In a small toy gearbox, the drive has to turn a corner from a level motor shaft to a vertical 2 mm steel pin and slow down 4 to 1. Taking the pin's axis and the motor shaft's height as datum, the motor's acetal pinion (10 teeth, module 0.5, profile shift +0.3) points at the pin and covers radii from 8 to 13 mm. The part also drives an acetal spur wheel of 62 teeth, module 0.5 and shift −0.3, whose axis is 18.5 mm away and which lies between heights −1.3 and +1.7 mm. Thrust faces on the pin stand at −4.9 and +2.5 mm. It runs greased at about 1,600 rpm with 3.2 mN m, and up to 8 mN m when the toy is held fast; 200,000 are made a year.

A face gear turns the corner without the exact end position that a bevel pair needs. Its 40 teeth lie between radii 9.7 and 11.2 mm, so the motor's pinion can sit more than 1.5 mm off either way and still cover them.

The spur pinion is moulded in one piece with it. The 18.5 mm centre distance calls for 12 teeth, which would be undercut without a profile shift of about 0.3, so it has that. It stands 5.5 mm high and covers the whole 3 mm face of the driven wheel. The crown teeth end at −2.25 mm, almost 1 mm under that wheel.

PA6 is chosen to run against acetal on both sides. Loads are small: 8 mN m is 0.8 N on the crown teeth, at 10.5 mm, and 2.7 N on the spur pinion's, at 3 mm. Over the driven wheel's 3 mm face, the latter bends a pinion tooth with about 7 MPa, which PA6 bears easily. The disc is 23 mm across and 1.6 mm thick, and the 2.14 mm bore runs directly on the pin. All teeth face one way, so one mould half forms them.

The model, in build123d:

```python
"""Crown wheel."""

import math
from build123d import *

MODULE, SHIFT, BACKLASH, PRESSURE = 0.5, 0.3, 0.12, math.radians(20)
MOTOR_TEETH = 10
CROWN_TEETH = 40
PINION_TEETH = 12
CROWN_BOTTOM, CROWN_ROOT, CROWN_TIP, CROWN_TOP, CROWN_BAND = -4.9, -3.3, -2.25, 2.2, (9.7, 11.2)
GEAR_BORE = 2.14


def peg(d, z0, z1, draft=0.0, mode=Mode.ADD):
    """A round boss or hole, d across at z0, that narrows toward z1 by its draft."""
    ends = [d / 2, d / 2 - abs(z1 - z0) * math.tan(math.radians(draft))][::1 if z1 > z0 else -1]
    with Locations((0, 0, (z0 + z1) / 2)):
        Cone(*ends, abs(z1 - z0), mode=mode) if draft else Cylinder(d / 2, abs(z1 - z0), mode=mode)


def hole(d, z0, z1, draft=0.0):
    peg(d, z0, z1, draft, Mode.SUBTRACT)


def lead_in(d, z, way, size=0.4):
    """The chamfer at the mouth of a hole that runs from z up (way 1) or down (-1)."""
    hole(d + 2 * size, z, z + way * (size + 0.1), 45)


def pad(sketch, z0, z1, draft=0.0, mode=Mode.ADD):
    """A sketch raised from z0 to z1; it narrows on the way by its draft."""
    prism = Solid.extrude(Pos(0, 0, z0) * sketch.face(), (0, 0, z1 - z0))
    if draft:
        sides = [face for face in prism.faces() if abs(face.normal_at().Z) < 0.5]
        prism = prism.draft(sides, Plane((0, 0, z0), z_dir=(0, 0, z1 - z0)), draft)
    add(prism, mode=mode)


def polar(r, angle):
    return r * math.cos(math.radians(angle)), r * math.sin(math.radians(angle))


def involute(angle):
    return math.tan(angle) - angle


def half_tooth(teeth, shift, r, module=MODULE):
    """Half the angle that a tooth takes up at a radius, in radians, before backlash."""
    base = module * teeth / 2 * math.cos(PRESSURE)
    return (math.pi / 2 + 2 * shift * math.tan(PRESSURE)) / teeth + involute(PRESSURE) - involute(math.acos(min(base / r, 1)))


def gear(teeth, shift, turn=0.0, module=MODULE):
    """An involute spur gear with a tooth at turn (in pitches) from +x."""
    pitch_r = module * teeth / 2
    root, tip = pitch_r + module * (shift - 1.25), pitch_r + module * (shift + 1)
    start = max(root, pitch_r * math.cos(PRESSURE))

    def spot(k, side, r):
        return polar(r, (k + turn) * 360 / teeth + side * math.degrees(half_tooth(teeth, shift, r, module) - BACKLASH / 4 / pitch_r))

    edges = []
    for k in range(teeth):
        for side in (-1, 1):
            edges.append(Edge.make_three_point_arc(*[spot(k, side, r) for r in (start, (2 * start + tip) / 3, tip)]))
            if start > root:
                edges.append(Edge.make_line(spot(k, side, root), spot(k, side, start)))
        edges += [Edge.make_line(spot(k, -1, tip), spot(k, 1, tip)), Edge.make_line(spot(k, 1, root), spot(k + 1, -1, root))]
    return Face(Wire(edges))


def crown_tooth(r):
    """The section of a crown tooth at a radius: the rack that rolls on the motor's pinion there."""
    rolling = r * MOTOR_TEETH / CROWN_TEETH
    lean = math.tan(math.acos(MODULE * MOTOR_TEETH / 2 * math.cos(PRESSURE) / rolling))
    half = rolling * (math.pi / MOTOR_TEETH - half_tooth(MOTOR_TEETH, SHIFT, rolling)) - BACKLASH / 2
    return Wire.make_polygon([(r, side * (half - (z + rolling) * lean), z) for side, z in ((1, CROWN_ROOT), (1, CROWN_TIP), (-1, CROWN_TIP), (-1, CROWN_ROOT))])


with BuildPart() as part:
    peg(2 * CROWN_BAND[1] + 0.6, CROWN_BOTTOM, CROWN_ROOT)
    with PolarLocations(0, CROWN_TEETH, 180 / CROWN_TEETH):
        add(Solid.make_loft([crown_tooth(r) for r in CROWN_BAND], ruled=True))
    pad(gear(PINION_TEETH, SHIFT, 0.5), CROWN_ROOT, CROWN_TOP)
    hole(GEAR_BORE, CROWN_BOTTOM, CROWN_TOP)
    lead_in(GEAR_BORE, CROWN_BOTTOM, 1, 0.3)

result = part.part
```
